This is the front half of a hand-tightened lathe chuck; it guides four jaws and centres the scroll that drives them. Depths are from its front face, angles about its axis.
- Scroll: 98 mm bore, 150 mm outside, front at 19.1 mm, back at about 40 mm by the bore and 44 mm further out. It turns on this part.
- Jaws at 0, 90, 180 and 270°: 21.7 mm wide, tips 23.6 mm deep, necked to 16 mm between 4 and 14 mm. Each brings 9 kN and 400 N m of tipping, with as little as 45 mm of jaw in the guide.
- Rear half: meets at 53.5 mm with a 154.01 mm spigot 7.5 mm high; its 104 mm boss reaches to 40 mm.
- Two 32 mm pinion sleeves, axes at 53.5 mm, 135° and 315°, ending 98 mm from the axis.
- Screws: six M8 from behind on 173 mm, from 45°; four M6 from the face on 83 mm, from 60°. Dowel: 8 mm, 89 mm out at 75°. Oiler: 6 × 7 mm.
- 55 mm bar passes through.
- 2,000 a year.

The jaws set the material. Their tipping puts 6 × 400,000 / 45² = 1,190 N/mm on two guide ribs, about 210 MPa where they touch. I use 42CrMo4, which takes induction hardening on ribs and hub while the threads stay soft.

A drop-forged blank brings the ring pocket and bore roughly to shape; cut from solid they would be 4.6 kg of chips. Turning and milling follow.

The ribs stand 3 mm into a 22 mm guideway and are 10 mm thick, so bending at their root is only about 55 MPa. The guideways are open at both ends for a T-slot cutter. The hub is ground to 97.97 mm, 0.03 mm under the scroll's bore, and the 152 mm pocket clears the scroll by 1 mm all round. The rim is 200 mm across, which keeps the pinion ends 2 mm below it. The bore is 61 mm. One to four dots in each guideway floor show which jaw belongs there.

The model, in CadQuery:

```python
"""Front body."""

from math import cos, radians, sin, tan
import cadquery as cq

BODY_D, BORE_D = 200, 61
SPLIT = 53.5
HUB_END = 40
RIM_CHAMFER, BORE_CHAMFER, BORE_SEAM, EDGE = 2, 1.5, 1, 0.5
HUB_D, HUB_LEAD, POCKET_D, POCKET_FLOOR = 98, 1, 152, 19
REGISTER_D = 154
REGISTER_DEPTH = 9
PLAY = 0.03
JAW_ANGLES = (180, 270, 360, 450)  # in the order in which the spiral's outer end picks the jaws up
SLOT_W, SLOT_DEPTH, SLOT_CHAMFER = 22, 24, 0.8
RIB_GAP, RIB_FRONT, RIB_BACK = 16, 4, 14
OILER_R = 45
OILER_ANGLE = 219
OILER_PRESS_D = 5.96
OILER_SEAT = 8
OIL_WAY_D = 5.8
OIL_WAY_DEPTH = 15
OIL_GROOVE_D, OIL_GROOVE_R, OIL_GROOVE_L = 4, 48.5, 30  # from the oil way along the hub to the gear pocket
DOT_D, DOT_PITCH, SLOT_DOTS_FROM = 1.6, 3, 81  # one to four dots pair each master jaw with its guideway
MARK_D, MARK_DEPTH, MARK_AT = 3.5, 0.25, 18  # a ring beside the pinion with which the chuck is tightened when its jaws are ground
TAP_DRILL = {6: 5, 8: 6.8, 9.525: 8, 16: 14.5}
INNER_CBORE = 10.5
INNER_SUNK = 6.5
INNER_R = 41.5
INNER_FIRST = 60
INNER_N = 4
INNER_CLEAR = 6.4
OUTER_D = 8
OUTER_R = 86.5
OUTER_FIRST = 45
OUTER_N = 6
OUTER_TAP = 13
OUTER_DRILL = 17
DOWEL_R = 89
DOWEL_ANGLE = 75
DOWEL_SLIP_D = 8.03
DOWEL_DRILL_D = 7.8
DOWEL_REAM = 11
DOWEL_DRILL = 13
PINION_ANGLES = (135, 315)
SLEEVE_D = 32
SEAT_CHAMFER = 2
SEAT_FLOOR = 53.5


def polar(r, angle):
    return r * cos(radians(angle)), r * sin(radians(angle))


def circle_of(r, first, n):
    return [polar(r, first + i * 360 / n) for i in range(n)]


INNERS, OUTERS = circle_of(INNER_R, INNER_FIRST, INNER_N), circle_of(OUTER_R, OUTER_FIRST, OUTER_N)
DOWEL_AT = polar(DOWEL_R, DOWEL_ANGLE)
OILER_AT, OIL_GROOVE_AT = polar(OILER_R, OILER_ANGLE), polar(OIL_GROOVE_R, OILER_ANGLE)
SLOT_DOTS = [polar(SLOT_DOTS_FROM + i * DOT_PITCH, a) for n, a in enumerate(JAW_ANGLES, 1) for i in range(n)]


def radial(angle):
    """A frame with z outward at this angle, and x toward the chuck's face."""
    return cq.Plane(origin=(0, 0, 0), xDir=(0, 0, 1), normal=(*polar(1, angle), 0)).location


RADIALS = [radial(a) for a in PINION_ANGLES]


def from_front(places, z=0):
    return [cq.Location((*p, z)) for p in places]


def from_behind(places, z):
    return [cq.Location((*p, z), (1, 0, 0), 180) for p in places]


def placed(tool, locations):
    return cq.Workplane("XY").newObject([tool.val().moved(loc) for loc in locations])


def turned(profile):
    return cq.Workplane("XZ").polyline(profile).close().revolve(360, (0, 0, 0), (0, 1, 0))


def blind_hole(drill_d, drill_depth, *mouths, point=140):
    """A hole down from z = 0 that ends in the drill's point; each mouth is a wider (diameter, depth), the widest first."""
    profile, z = [(0, 0)], 0
    for d, depth in (*mouths, (drill_d, drill_depth)):
        profile += [(d / 2, z), (d / 2, -depth)]
        z = -depth
    return turned(profile + [(0, z - drill_d / 2 / tan(radians(point / 2)))])


def pinion_seat():
    r, rim = SLEEVE_D / 2, BODY_D / 2
    return turned([(0, SEAT_FLOOR), (r, SEAT_FLOOR), (r, rim - SEAT_CHAMFER), (r + SEAT_CHAMFER, rim), (0, rim)])


rim, bore, register, pocket, hub = BODY_D / 2, BORE_D / 2, REGISTER_D / 2, POCKET_D / 2, (HUB_D - PLAY) / 2
body = turned([(bore + BORE_CHAMFER, 0), (rim - RIM_CHAMFER, 0), (rim, -RIM_CHAMFER), (rim, EDGE - SPLIT), (rim - EDGE, -SPLIT),
               (register + EDGE, -SPLIT), (register, EDGE - SPLIT), (register, REGISTER_DEPTH - SPLIT), (pocket, REGISTER_DEPTH - SPLIT),
               (pocket, -POCKET_FLOOR), (hub, -POCKET_FLOOR), (hub, HUB_LEAD - HUB_END), (hub - HUB_LEAD, -HUB_END),
               (bore + BORE_SEAM, -HUB_END), (bore, BORE_SEAM - HUB_END), (bore, -BORE_CHAMFER)])
guideway = [(SLOT_W / 2, -SLOT_DEPTH), (SLOT_W / 2, -RIB_BACK), (RIB_GAP / 2, -RIB_BACK), (RIB_GAP / 2, -RIB_FRONT),
            (SLOT_W / 2, -RIB_FRONT), (SLOT_W / 2, -SLOT_CHAMFER), (SLOT_W / 2 + SLOT_CHAMFER, 0)]
for plane in ("XZ", "YZ"):
    slot = cq.Workplane(plane).polyline(guideway + [(-y, z) for y, z in guideway[::-1]]).close()
    body = body.cut(slot.extrude(BODY_D, both=True))

body = body.copyWorkplane(cq.Workplane("XY")).pushPoints(INNERS).cboreHole(INNER_CLEAR, INNER_CBORE, INNER_SUNK)
inner_edge = turned([(0, 0), (INNER_CBORE / 2 + EDGE, 0), (INNER_CBORE / 2, -EDGE), (0, -EDGE)])
dot = turned([(0, 0), (DOT_D / 2, 0), (0, -DOT_D / 2)])
oil_way = blind_hole(OIL_WAY_D, OIL_WAY_DEPTH, (OILER_PRESS_D, OILER_SEAT))
oil_groove = blind_hole(OIL_GROOVE_D, OIL_GROOVE_L)
outer = blind_hole(TAP_DRILL[OUTER_D], OUTER_DRILL, (OUTER_D, OUTER_TAP))
dowel = blind_hole(DOWEL_DRILL_D, DOWEL_DRILL, (DOWEL_SLIP_D, DOWEL_REAM))
mark = turned([(MARK_D / 2 - MARK_DEPTH, 0), (MARK_D / 2, -MARK_DEPTH), (MARK_D / 2 + MARK_DEPTH, 0)])

result = (
    body
    .cut(placed(inner_edge, from_front(INNERS)))
    .cut(placed(dot, from_front(SLOT_DOTS, -SLOT_DEPTH)))
    .cut(placed(oil_way, from_front([OILER_AT])))
    .cut(placed(oil_groove, from_behind([OIL_GROOVE_AT], -HUB_END)))
    .cut(placed(outer, from_behind(OUTERS, -SPLIT)))
    .cut(placed(dowel, from_behind([DOWEL_AT], -SPLIT)))
    .cut(placed(pinion_seat(), [cq.Location((0, 0, -SPLIT)) * place for place in RADIALS]))
    .cut(placed(mark, [RADIALS[0] * cq.Location((-MARK_AT, 0, rim))]))
)
```
